When a breaker pole opens under fault, thirteen of these plates, stacked at 2 mm pitch, must pull in the arc and split it until its voltage exceeds the supply's crest of 277 x 1.414 = 392 V. Two insulating cheeks, 25.4 mm apart and 1.5 mm thick, hold each plate in slots 1 mm high and 5.96 mm long, centred 8.25 mm from the chamber's end wall. The contact arm swings through the stack with a contact 4 mm wide and comes within about 7 mm of that wall, the next steel part stands 17.5 mm from the wall, the stack must hold together while it is put into the case, and at thirteen in each of a board's fifteen poles we need 585,000 a year.

Steel draws an arc toward itself because it gathers the arc's magnetic field. A notch strengthens this: the arc starts in the open mouth and is pulled to the narrow end. The notch is about 11 mm wide at the edge and 11.5 mm deep, and ends in a rounded V. It clears the moving contact by 2 mm on each side and leaves a 3 mm web behind.

Thirteen plates make fourteen short arcs. At some 30 V each they add up to about 420 V, an estimate that a short-circuit test must confirm.

The plate is 14.5 mm long and spans the full 25.4 mm between the cheeks. It is 1 mm thick, as the slots ask, which leaves 1 mm of air to the next plate. A tab on each side, 6 mm wide, presses into its 5.96 mm slot and holds the stack together for handling.

At 585,000 a year a blanking die pays. The notch is open to the edge, so one cut makes the whole outline. The plates are tumbled and nickel-plated.

CAD program (build123d, mm):

```python
"""Arc plate. Thirteen are to split the arc into some 420 V, more than the supply's crest.
The origin is midway between the tabs, 8.25 from the end wall, which lies toward -X; the notch opens toward +X. Y runs up the stack, toward the pole's front."""

from build123d import *

ROOM_HALF = 12.7
ARC_X = (-53.5, -39)
ARC_T = 1
ARC_TAB = 6
LINK_T = 1.5


class Span(BaseSketchObject):
    """A rectangle given by its bounds, with corners of radius r."""

    def __init__(self, x0, x1, y0, y1, r=0, mode=Mode.ADD):
        face = Face.make_rect(abs(x1 - x0), abs(y1 - y0), Plane(((x0 + x1) / 2, (y0 + y1) / 2, 0)))
        super().__init__(face.fillet_2d(r, face.vertices()) if r else face, mode=mode)


class Outline(BaseSketchObject):
    """A polygon through (x, y) or (x, y, corner radius)."""

    def __init__(self, *corners, mode=Mode.ADD):
        face = Face(Wire.make_polygon([c[:2] for c in corners]))
        if face.normal_at().Z < 0:
            face = Face(Wire.make_polygon([c[:2] for c in reversed(corners)]))
        for x, y, r in (c for c in corners if len(c) == 3):
            face = face.fillet_2d(r, [face.vertices().sort_by_distance((x, y, 0))[0]])
        super().__init__(face, mode=mode)


def level(y):
    """The plane at height Y of a pole; its sketch axes are X and Z, and it looks toward the pole's back."""
    return Plane.XZ.offset(-y)


half = (ARC_X[1] - ARC_X[0]) / 2
with BuildPart() as plate:
    with BuildSketch(level(0)):
        Span(-half, half, -ROOM_HALF, ROOM_HALF, 0.8)
        Rectangle(ARC_TAB, 2 * (ROOM_HALF + LINK_T))
        Outline((half + 1, -6), (half + 1, 6), (6.5 - half, 3.5, 1), (2.5 - half, 0, 1), (6.5 - half, -3.5, 1), mode=Mode.SUBTRACT)
    extrude(amount=-ARC_T)

result = plate.part
```
